Our drone's lift motors need more air through their windings. Add a part to the top of the spinning bell that moves it.

With z = 0 on the bell's top face, which is 110 mm across, there are M3 threads at (±35, ±35) and six air windows between radii of 27 and 42 mm. Four bosses near the middle, within 25 mm of the axis, carry the propeller's clamp plate, whose underside is at z = 11 and which must stay clear. The blade bolts' two nuts hang under the plate at (±38, 0), down to z = 2: their hexagons are 10 mm across flats, and their 14.2 mm flanges lie above z = 8. The bolts' 6 mm ends stand out of the nuts and reach z = -0.4, inside two of the windows. Half the motors turn clockwise and half anticlockwise, and we want one part for both. Speed reaches 3,080 rpm unloaded. Spray and dust will hit it. Volume is 80,000 a year.

This is a small centrifugal fan that rides on the bell. I make it a flat ring, 132 mm outside and 50.4 mm inside, 2 mm thick, held 3 mm above the bell.

Twenty-four vanes fill that gap from radius 47 to 62 mm. They throw air out past the rim and so draw it up through the windows. They are straight and radial, so they work alike in both directions and one tool serves all motors.

The windows lie nearer the axis than the vanes, so the ring must cover them. With an opening of 92 mm, most of the air would come in from above and not pass the windings: about 2,700 mm² would stand open beside the clamp plate, against 1,700 mm² of windows with the windings behind them. So the ring reaches in to a radius of 25.2 mm, just outside the clamp's bosses, and a lip 1.5 mm thick goes down to the bell there, inside the windows. Its bore widens upward, so that spin throws out spray caught in the middle. Two 14 mm holes let the blade bolts' nuts through, 1.2 mm clear of the hexagons' corners, and the nuts' flanges stay 3 mm above the ring. Round the nuts only about 130 mm² stay open. The cooling gain must still be measured.

Glass-filled nylon is ample: the rim runs at 21 m/s, and ρv² is only about 0.6 MPa. Four posts, 6.6 mm across, stand on the bell round the M3 screws and take their clamping load. Ring and screw heads end below z = 7, so the clamp plate stays clear.

CAD program (build123d, mm):

```python
"""Cooling cover. The bell's top face, z = 0 in the brief, is at z = 83 here."""

from math import radians, tan
from build123d import *

ADD = Mode.ADD
CUT = Mode.SUBTRACT
CLEAR = {3: 3.4, 3.5: 3.9, 4: 4.5, 5: 5.5}  # ISO 273 medium
BELL_TOP = 83
BLADE_PIVOT = 38
COOLER_D, COOLER_Z, COOLER_SCREWS = 132, 86, [(x, y) for x in (-35, 35) for y in (-35, 35)]


def outline(corners, r=0, inset=0):
    """A polygon with rounded corners, drawn smaller by inset."""
    corners = list(corners)
    if sum(a[0] * b[1] - a[1] * b[0] for a, b in zip(corners, corners[1:] + corners[:1])) < 0:
        corners.reverse()
    if inset:
        old = [Vector(c) for c in corners]
        inward = [Vector(0, 0, 1).cross(b - a).normalized() for a, b in zip(old, old[1:] + old[:1])]
        corners = [c + (inward[k - 1] + inward[k]) * (inset / (1 + inward[k - 1].dot(inward[k]))) for k, c in enumerate(old)]
    with BuildSketch() as shape:
        Polygon(*corners, align=None)
        if r:
            fillet(shape.vertices(), r - inset)
    return shape.sketch


def oblong(x0, x1, y0, y1, r=0, inset=0):
    return outline([(x0, y0), (x1, y0), (x1, y1), (x0, y1)], r, inset)


def prism(sketch, z0, z1, draft=0, on=Plane.XY, mode=ADD):
    """Extrudes a sketch from z0 to z1, narrowing by the draft."""
    solid = extrude(sketch, amount=abs(z1 - z0), taper=draft, mode=Mode.PRIVATE)
    add((solid if z1 > z0 else solid.mirror(Plane.XY)).moved(on.offset(z0).location), mode=mode)


def turned(profile, at=((0, 0),), on=Plane.XY, mode=ADD, r=0):
    """Revolves a profile of (radius, z) about each place."""
    solid = revolve(Plane.XZ * outline(profile, r), Axis.Z, mode=Mode.PRIVATE)
    add([solid.moved(on.location * Pos(x, y, 0)) for x, y in at], mode=mode)


def post(d, z0, z1, draft=0, at=((0, 0),), on=Plane.XY, mode=ADD):
    """Round bosses or holes, d across at z0 and narrowing by the draft."""
    turned([(0, z0), (d / 2, z0), (d / 2 - abs(z1 - z0) * tan(radians(draft)), z1), (0, z1)], at, on, mode)


def around(count, sketch, z0, z1, draft=0, start=0, mode=ADD):
    """A circular pattern of ribs, teeth or windows."""
    with BuildPart() as one:
        prism(sketch, z0, z1, draft)
    with PolarLocations(0, count, start):
        add(one.part, mode=mode)


with BuildPart() as cover:
    turned([(25.2, BELL_TOP), (26.7, BELL_TOP), (26.8, COOLER_Z), (COOLER_D / 2, COOLER_Z), (COOLER_D / 2 - 0.6, COOLER_Z + 2), (25.4, COOLER_Z + 2)])  # a lip on the bell shuts out air from above
    around(24, oblong(47, 62, -0.8, 0.8), COOLER_Z, BELL_TOP, 2, 7.5)  # vanes that draw air through the windings
    post(6.6, COOLER_Z, BELL_TOP, 2, COOLER_SCREWS)
    post(CLEAR[3], BELL_TOP, COOLER_Z + 2, at=COOLER_SCREWS, mode=CUT)
    post(14, COOLER_Z + 2, COOLER_Z - 1, 1, [(-BLADE_PIVOT, 0), (BLADE_PIVOT, 0)], mode=CUT)  # the blade bolts' nuts reach through

result = cover.part
```
